The front of the machine needs a plate for the maker's name, large enough to read across a workshop. The sheet panel behind it is flat, with four 3.4 mm holes for M3 screws on a rectangle 286 mm wide and 92 mm high.

From the middle of those holes, a controller begins 152 mm to the right, the delivery opening starts 56 mm below, and a hose grommet starts 60 mm above. Operators brush past it and wipe it with oily rags. It carries no load. One a machine, 20 a year, so no printing plates or press tools.

The four holes and the units around them leave a field of about 300 x 106 mm. I fill it: that keeps 7 mm from each hole's centre to the edge, 2 mm to the controller and 3 mm to the delivery opening.

Stainless 304 needs no coat that oily rags could wear off. The sheet is 0.91 mm; with a flat panel behind it and no load, it needs nothing thicker. Laser cutting makes outline and holes in one pass without a tool, which suits 20 a year.

A blank plate would name nobody, and oily rags would wear off printed ink. So the name is laser-marked dark into the steel, which needs no tool either. At 1 mm of height for each 250 mm of distance, letters 40 mm high can be read from 10 m. At about 30 mm a letter, nine fit on a line; a longer name takes two lines, 2 x 40 + 10 = 90 mm of the plate's 106 mm.

People brush past, so the corners have a 3 mm radius. The holes are 3.4 mm, like those in the panel, and M3 screws pass through both.

The part in CadQuery (millimetres):

```python
"""Nameplate."""

import cadquery as cq

GA20 = 0.91
CLEARANCE = {3: 3.4, 4: 4.5, 5: 5.5, 6: 6.6, 8: 9, 10: 11, 12: 13.5}


def grid(xs, ys):
    return [(x, y) for x in xs for y in ys]


def pair(half, middle=0):
    return (middle - half, middle + half)


NAMEPLATE = (300, 106)
NAMEPLATE_SCREWS = grid(pair(143), pair(46))


def make_nameplate():  # the maker's name is laser-marked dark on the front, in letters 40 high; the mark has no depth to model
    return (
        cq.Workplane("XY")
        .rect(*NAMEPLATE)
        .extrude(GA20)
        .edges("|Z")
        .fillet(3)
        .faces(">Z")
        .workplane(origin=(0, 0, GA20))
        .pushPoints(NAMEPLATE_SCREWS)
        .hole(CLEARANCE[3])
    )


result = make_nameplate()
```
